On top of a slowly turning upright shaft sits the base of a motor-driven slide; design that base. From the shaft's axis, x along the slide: the shaft has an 80 mm flange with six M8 threads on a 60 mm circle, the first at 30 degrees, and a pilot of 36 × 4 mm. Leads leave its bore through a 12 mm notch toward -x. Two end blocks, 16 mm thick and 150 mm wide (y from -54 to 96), stand at x = -48 and 121. Each has M6 screws at y = -20, 12 and 88, a 6 mm pin at y = 66 and a 4 mm pin shank at y = -44. The far block pulls up with 2.1 kN. Limit switches need M3 threads at y = -61, x = -37, -19, 92 and 110; a cable tie needs a 5 mm hole at (15, -65). A fixed sensor's face at radius 180 must see one mark a turn. 150 a year.

Everything is flat and fixed from above, so one plate does it: 15 mm 6061-T6, laser cut, with its holes drilled, tapped and reamed in a jig. The thickness gives the block screws 15 mm of thread, 2.5 diameters in aluminium.

The outline is 191 × 172 mm and holds both blocks and the switches. A 16 mm wide tongue runs out to 178 mm and passes the sensor at 2 mm. The plate's corners stay about 17 mm away from it, so only the tongue is seen.

A 12 mm slot runs from the 36.3 mm centre bore out through the near edge, and the leads pass in it under the end block. A 50 × 90 mm window between shaft and far block takes out weight; beside it, 2.1 kN still bend the plate with only about 35 MPa. The pin holes are reamed, since they set the two blocks in line.

The model, in CadQuery:

```python
"""Arm plate."""

import math
import cadquery as cq

PITCH = {3: 0.5, 4: 0.7, 5: 0.8, 6: 1.0, 7: 0.75, 8: 1.25, 10: 1.5, 12: 1.75, 14: 1.5, 16: 1.5, 22: 1.0}
CLEAR = {3: 3.4, 4: 4.5, 5: 5.5, 6: 6.6, 8: 9, 10: 11, 12: 13.5}
SIDES = (-1, 1)

PILOT_D = 36
FLANGE_PCD = 60
TRAVEL = 73
ARM_PLATE_T = 15
CARRIAGE_L = 60
BUFFER_T = 10
BLOCK_T = 16
BLOCK_FACES = (-CARRIAGE_L / 2 - BUFFER_T, TRAVEL + CARRIAGE_L / 2 + BUFFER_T)
BLOCK_SCREW_YS, BLOCK_DOWEL_YS, BLOCK_DOWEL = (-20, 12, 88), (-44, 66), (6, 16)
BLOCK_SCREWS, BLOCK_DOWELS = ([(face + side * BLOCK_T / 2, y) for face, side in zip(BLOCK_FACES, SIDES) for y in ys] for ys in (BLOCK_SCREW_YS, BLOCK_DOWEL_YS))
DIAMOND_PINS, ROUND_PINS = BLOCK_DOWELS[::2], BLOCK_DOWELS[1::2]  # one of each under an end block, so that their distance may stray by 0.12
DIAMOND_SHANK = (4, 8)
SWITCH_SCREWS = (-9, 9)
LIMIT_LEAD = 2  # each switch sees the carriage so far before its buffer
LIMITS = [(LIMIT_LEAD - CARRIAGE_L / 2, -61), (TRAVEL + CARRIAGE_L / 2 - LIMIT_LEAD, -61)]
FLAG_R = 178
FLAG_W = 16
CABLE_SLOT = 12
TIE_HOLE = 5
TIE_STEM = 6
ARM_TIE = (15, -65)


def rounded_plate(length, width, radius, at):
    """A plate of the arm's thickness with rounded corners, centred on at."""
    return (
        cq.Workplane("XY", origin=(*at, 0))
        .box(length, width, ARM_PLATE_T, centered=(True, True, False))
        .edges("|Z")
        .fillet(radius)
    )


plate = (
    rounded_plate(BLOCK_FACES[1] - BLOCK_FACES[0] + 2 * BLOCK_T + 6, 172, 6, (TRAVEL / 2, 14))
    .union(rounded_plate(FLAG_R, FLAG_W, 2, (FLAG_R / 2, 0)))
    .cut(rounded_plate(50, 90, 20, (82, 14)))
    .cut(cq.Workplane("XY").circle((PILOT_D + 0.3) / 2).extrude(ARM_PLATE_T))
    .cut(cq.Workplane("XY").center(-50, 0).rect(100, CABLE_SLOT).extrude(ARM_PLATE_T))
)

# threads are cut at their major diameter
plate = (
    plate.faces(">Z")
    .workplane(origin=(0, 0, 0))
    .pushPoints(BLOCK_SCREWS)
    .hole(6)
    .pushPoints([(x + along, y) for x, y in LIMITS for along in SWITCH_SCREWS])
    .cboreHole(3 - PITCH[3], 3, 11)
    .polarArray(FLANGE_PCD / 2, 30, 360, 6)
    .hole(CLEAR[8])
    .pushPoints(ROUND_PINS)
    .hole(BLOCK_DOWEL[0])
    .pushPoints(DIAMOND_PINS)
    .hole(DIAMOND_SHANK[0])
)

# blind hole for the cable tie, with the drill's point
tie_r, tie_depth = TIE_HOLE / 2, TIE_STEM + 2
tie_hole = (
    cq.Workplane("XZ", origin=(*ARM_TIE, ARM_PLATE_T))
    .polyline([(0, 0), (tie_r, 0), (tie_r, -tie_depth), (0, -tie_depth - tie_r / math.tan(math.radians(59)))])
    .close()
    .revolve(360, (0, 0), (0, 1))
)

result = plate.cut(tie_hole)
```
